Design the fixed backbone of a dental handpiece. Sizes in mm, z from its rear end, angles from the light guide.

- Liner: 11.47 spigot, 4.5 deep; 2 mm pin at z 2.2, 120°.
- Shell: bore 14.6 to z 4.2, then 15.5. Its ring nut, bore 14.25, clamps you at z 8.2.
- Rear bearing: 11 × 4 at z 9.5, entering from behind; M11.5 × 0.5 nut behind, 0.6 spacer ahead.
- Opener: 10.45 across, z 20.6 to 29.9.
- Chuck, turning inside you: 6.8 across, to z 34.3; then its spindle, 6.5 to z 35.1 and 4.9 to the front bearing.
- Collar: bore 14.2, z 12.6 to 30.4. It turns two 3.5 balls 90° from 45° and 225°, at radius 6, z 27.2. They must draw the opener back 1.6, click shut and rest open, against 121 N.
- Front bearing: 7 × 2.5 at z 38.5, sliding.
- Nose: bore 14.2 from z 30.5, centred on you; M14 × 0.5, z 34.5 to 40; then narrowing inside to 12.1 at your front face.
- Front face z 46.5: 1 mm dowels, radius 4.5, ±90°.
- Radius 6.5: light guide 3 × 0.75 at 0°, 1.5 round and at radius 4.7 by the front face; two 0.8 tubes at 180°, 2.3 apart, ending at radius 4.3.

Steam-proof; 10,000 yearly.

Balls under 121 N need a hard track that survives steam, so this is stainless 420: turned, threaded, milled, hardened, then ground.

The bores step down from the rear: 11.5, 11, 10.5 and 7.5. Rear bearing and opener load from behind. The thread's core is 11.08 mm, so the 11 mm bearing passes. The front bearing has its own 7 mm bore from the front.

Outside, a 15.45 mm land from z 4.2 to 8.2 gives the shell something to clamp. Ahead of it the collar turns on a 14.15 mm journal.

Each cam slot is 3.55 mm wide. It starts steep for the click, rises to a rounded crest at 1.8 mm, then hooks back to 1.6 mm, so the springs hold it open.

Two channels, 3.2 mm wide and open outward for the cutter, carry light and tubes between the slots, then dive toward the nose. Their floor leaves only 0.35 mm over the liner's bore and the M11.5 thread, the thinnest places. The tubes' channel stops at a 0.8 mm end wall.

The part in CadQuery (millimetres):

```python
"""Middle housing."""

from math import radians, sin, tan
import cadquery as cq

EDGE, LEAD_IN = 0.1, 0.2  # chamfers
RUNNING = 0.05
CLAMP_GAP = 0.3
REAR_BEARING_D, REAR_BEARING_W = 11, 4
FRONT_BEARING_D, FRONT_OUTER_BORE = 7, 6.2
REAR_BEARING_AT, FRONT_BEARING_AT = 43, 72
CLIP_AT = REAR_BEARING_AT + REAR_BEARING_W
BEARING_THREAD, SLEEVE_THREAD, NOSE_THREAD, FINE_PITCH = 11.5, 16, 14, 0.5
THREAD_SPARE, RELIEF_W, RELIEF_UNDER = 0.8, 1.5, 0.7
BEARING_NUT_NOSE = 1.2
HOUSING_AT, HOUSING_L, HOUSING_CONE = 33.5, 46.5, (13, 11)
TAIL_D, TAIL_L, LAND_BORE, LAND_END = 14.4, 4.2, SLEEVE_THREAD - FINE_PITCH, 8.2
COLLAR_BORE, JOURNAL_END, NOSE_THREAD_END = 14.2, 33, 40.2
SEAT_L = 0.6
BEARING_THREAD_END = REAR_BEARING_AT - BEARING_NUT_NOSE + THREAD_SPARE - HOUSING_AT
BEARING_BORE_END = CLIP_AT + SEAT_L - HOUSING_AT
OPENER_BORE, OPENER_BORE_END = 10.5, 30.3
CHUCK_ROOM, CHUCK_ROOM_END, FRONT_SEAT_Z = 7.5, 36, FRONT_BEARING_AT - CLAMP_GAP - HOUSING_AT
KEY_AT = 35.7
KEY_ANGLE = 120
KEY_D = 2
LINER_IN = 4.5
LINER_OUT = LINER_IN + LEAD_IN
DOWELS, DOWEL_R, DOWEL_ANGLE, DOWEL_DEPTH = 2, 4.5, 90, 2.2
DOWEL_D = 1
TURN = 90
STROKE = 1.6
CREST_R = 6
CAM = [(0, 0), (5, 0.35), (TURN / 2, 1.25), (75, 1.95), (TURN, STROKE)]
SLOT_FACING = 15  # each half of a slot is cut from this near its end, so that the stops stand almost radial
CAM_HALVES = [(SLOT_FACING, CAM[:3], 0), (TURN - SLOT_FACING, CAM[2:], CREST_R)]
BALL_D, BALL_R, BALL_AT, BALL_ANGLE = 3.5, 6, 60.7, 45
TRACK_D = BALL_D + RUNNING
TUBE_D = 0.8
TUBE_Y = 1.15
RUN_R, END_R, DIVE_AT, DIVE = 6.5, 4.3, 66.2, 11.5
DIVE_L = (RUN_R - END_R) / tan(radians(DIVE))
CHANNEL_W, CHANNEL_WALL, FLOOR_R, END_FLOOR_R = 3.2, 0.8, RUN_R - TUBE_D / 2, END_R - TUBE_D / 2
CHANNELS = [(0, DIVE_AT - HOUSING_AT, HOUSING_L), (180, DIVE_AT - HOUSING_AT - LINER_OUT, HOUSING_L - CHANNEL_WALL - CHANNEL_W / 2)]


def steps(*rows):
    """Stepped shaft or bore, from rows of (diameter, z at which it ends)."""
    points, start = [(0, 0)], 0
    for d, end in rows:
        points += [(d / 2, start), (d / 2, end)]
        start = end
    points.append((0, start))
    return cq.Workplane("XZ").polyline(points).close().revolve(360, (0, 0), (0, 1))


def rims(piece, *circles):
    """The round edges at each (diameter, z)."""
    return piece.edges("%CIRCLE").filter(
        lambda e: any(abs(e.radius() - d / 2) + (e.Center() - cq.Vector(0, 0, z)).Length < 1e-3 for d, z in circles)
    )


def cam_path(facing, corners):
    """The ball's way through half a slot, seen from outside: x across the housing, y along it."""
    return [(BALL_R * sin(radians(a - facing)), BALL_AT - HOUSING_AT - back) for a, back in corners]


def cam_slot(facing, corners, radius):
    path = cq.Wire.makePolygon([cq.Vector(x, y, 0) for x, y in cam_path(facing, corners)])
    if radius:
        path = path.fillet(radius)
    outline = path.offset2D(TRACK_D / 2)[0]
    slot = cq.Solid.extrudeLinear(outline, [], cq.Vector(0, 0, COLLAR_BORE))
    return cq.Workplane(obj=slot.moved(cq.Plane.named("YZ").location))


def turned(piece, angle):
    return piece.rotate((0, 0, 0), (0, 0, 1), angle)


land, journal = LAND_BORE - RUNNING, COLLAR_BORE - RUNNING
housing = steps((TAIL_D, TAIL_L), (land, LAND_END), (journal, JOURNAL_END),
                (NOSE_THREAD - RELIEF_UNDER, JOURNAL_END + RELIEF_W), (NOSE_THREAD, NOSE_THREAD_END))
housing = housing.union(cq.Workplane(obj=cq.Solid.makeCone(
    HOUSING_CONE[0] / 2, HOUSING_CONE[1] / 2, HOUSING_L - NOSE_THREAD_END, cq.Vector(0, 0, NOSE_THREAD_END))))
housing = housing.cut(steps((BEARING_THREAD, BEARING_THREAD_END), (REAR_BEARING_D, BEARING_BORE_END),
                            (OPENER_BORE, OPENER_BORE_END), (CHUCK_ROOM, CHUCK_ROOM_END),
                            (FRONT_OUTER_BORE, FRONT_SEAT_Z), (FRONT_BEARING_D, HOUSING_L)))
housing = rims(housing, (TAIL_D, 0), (journal, JOURNAL_END), (NOSE_THREAD, NOSE_THREAD_END)).chamfer(LEAD_IN)
housing = rims(housing, (land, TAIL_L)).chamfer(EDGE)

for facing, corners, radius in CAM_HALVES:
    slot = cam_slot(facing, corners, radius)
    for side in (0, 180):
        housing = housing.cut(turned(slot, BALL_ANGLE + facing + side))

for angle, dive, end in CHANNELS:
    channel = (
        cq.Workplane("XZ")
        .polyline([(FLOOR_R, 0), (FLOOR_R, dive), (END_FLOOR_R, dive + DIVE_L), (END_FLOOR_R, end), (land, end), (land, 0)])
        .close()
        .extrude(CHANNEL_W / 2, both=True)
    )
    channel_end = cq.Workplane("YZ", origin=(END_FLOOR_R, 0, end)).circle(CHANNEL_W / 2).extrude(land)
    housing = housing.cut(turned(channel, angle)).cut(turned(channel_end, angle))

housing = (
    housing.copyWorkplane(cq.Workplane("XY", origin=(0, 0, HOUSING_L)))
    .pushPoints([(-END_R, -TUBE_Y), (-END_R, TUBE_Y)])
    .hole(TUBE_D + RUNNING, CHANNEL_WALL + CHANNEL_W / 2)
    .polarArray(DOWEL_R, DOWEL_ANGLE, 360, DOWELS)
    .hole(DOWEL_D, DOWEL_DEPTH)
)

key = cq.Workplane("YZ", origin=(0, 0, KEY_AT - HOUSING_AT)).circle(KEY_D / 2).extrude(land)
housing = housing.cut(turned(key, KEY_ANGLE))

result = housing
```
